- Two of these cross a three-pole circuit breaker near its rear and hold its steel side walls against the moulded poles.
- Side walls: 3 mm thick, inner faces 378 mm apart, with 6.6 mm holes.
- Poles: three, side by side, filling that width. The rod passes through holes that narrow to 10.2 mm.
- Heights above the cradle's underside: 220 and 52 mm. The upper bars, live at 690 V, have their undersides at 240 mm; the lower bars are centred at 136 mm. Impulse voltage is 12 kV, for which 14 mm is kept to earthed metal.
- Load: a 65 kA fault peaks at 2.2 x 65 = 143 kA. Over 90 mm, bars 126 mm apart then repel with 2 x 10^-7 x 143,000² x 90 / 126 = 2.9 kN. The upper rod takes 2.9 x (198 + 84) / 168 = 4.9 kN.
- 8,000 a year.

In a fault the outer poles push the side walls apart, and the rod holds them in tension. It is 378 mm long, the same as the width of the poles' bay, so its faced ends also stop the walls from squeezing the mouldings when the screws are tightened.

Round bar of 10 mm passes the poles' 10.2 mm holes. It leaves 15 mm to the upper live bars; at 13 mm thick it would leave 13.5 mm, less than the 14 mm required.

Each end is tapped M6, 16 mm deep. A 12 mm screw through the wall engages 9 mm, one and a half diameters. The rod's weakest section is the ring round the thread, about 50 mm², and 4,900 / 50 gives 98 MPa.

Free-cutting steel is chosen because facing and tapping are the only work; zinc plating protects it. Steel is allowed here although the rods and walls close a ring: it surrounds all three lower bars together, and their currents cancel.

The model, in OpenSCAD:

```openscad
// Tie rod.

$fn = 96;

eps = 0.01;

CHASSIS_HALF = 192;
CHASSIS_T = 3;
CHASSIS_IN = CHASSIS_HALF - CHASSIS_T;

d = 10;
half = CHASSIS_IN;
thread = 6;
deep = 16;
lead = 0.4;

// A round rod along z, centred on the origin, with a lead chamfer at each end.
module rod(d, half, lead) {
    rotate_extrude()
        polygon([
            [0, -half],
            [d / 2 - lead, -half],
            [d / 2, -half + lead],
            [d / 2, half - lead],
            [d / 2 - lead, half],
            [0, half]
        ]);
}

difference() {
    rod(d, half, lead);

    // Threaded hole in each end
    for (a = [0, 180])
        rotate([a, 0, 0])
            translate([0, 0, half - deep])
                cylinder(d = thread, h = deep + eps);
}
```
